- Job: catch the tail of a battery cart if snagged film lifts its nose. It touches the ground only then.
- Datum: the ground under the rear axle. The cart's 4 mm steel floor plate has its underside 42 mm up and ends 262 mm behind the axle.
- Place: under that plate, 92 mm each side of the centre line, on a solid strip 42 mm wide between openings.
- The tail must land before the cart has tilted 5 degrees, yet pass over 10 mm steps in the floor.
- Load: at worst the whole cart with its film, 320 kg, on two of these, so 1,600 N each. It may be dragged sideways or forward while loaded.
- Indoor concrete; 1,000 a year.

Two limits fix the depth: 10 mm steps must pass, and the tail must land within 5 degrees. A foot 15 mm off the ground and about 255 mm behind the axle lands at a little over 3 degrees, so the part is 27 mm deep.

It is a flat blade of 10 mm S235, laser-cut, welded under the floor on edge and powder-coated. The strip is 42 mm wide, which leaves room for a weld on both sides. The weld line is 80 mm long. Dragged sideways with friction of 0.4, the blade sees 640 N × 27 mm = 17 Nm on a section of 80 × 10 mm, or 13 MPa.

The front edge slopes up at about 34 degrees and runs into the foot with a 30 mm radius, so that it rides over a joint in the concrete. The rear corner, which lands first, is rounded to 10 mm.

CAD program (CadQuery, mm):

```python
"""Skid. Should snagged film lift the nose, the tail lands on the two skids after 3 degrees; the cart would balance at 10."""

import cadquery as cq

FLOOR_Z = 42
REAR_Y = 262
SKID_T, SKID_L, SKID_Z = 10, 80, 15  # under the tail

result = (
    cq.Workplane("YZ")
    .polyline([(REAR_Y, FLOOR_Z), (REAR_Y - SKID_L, FLOOR_Z), (REAR_Y - SKID_L / 2, SKID_Z), (REAR_Y, SKID_Z)])
    .close()
    .extrude(SKID_T / 2, both=True)
    .edges("|X").edges("<Z").edges("<Y")
    .fillet(30)
    .edges("|X").edges("<Z").edges(">Y")
    .fillet(10)
)
```
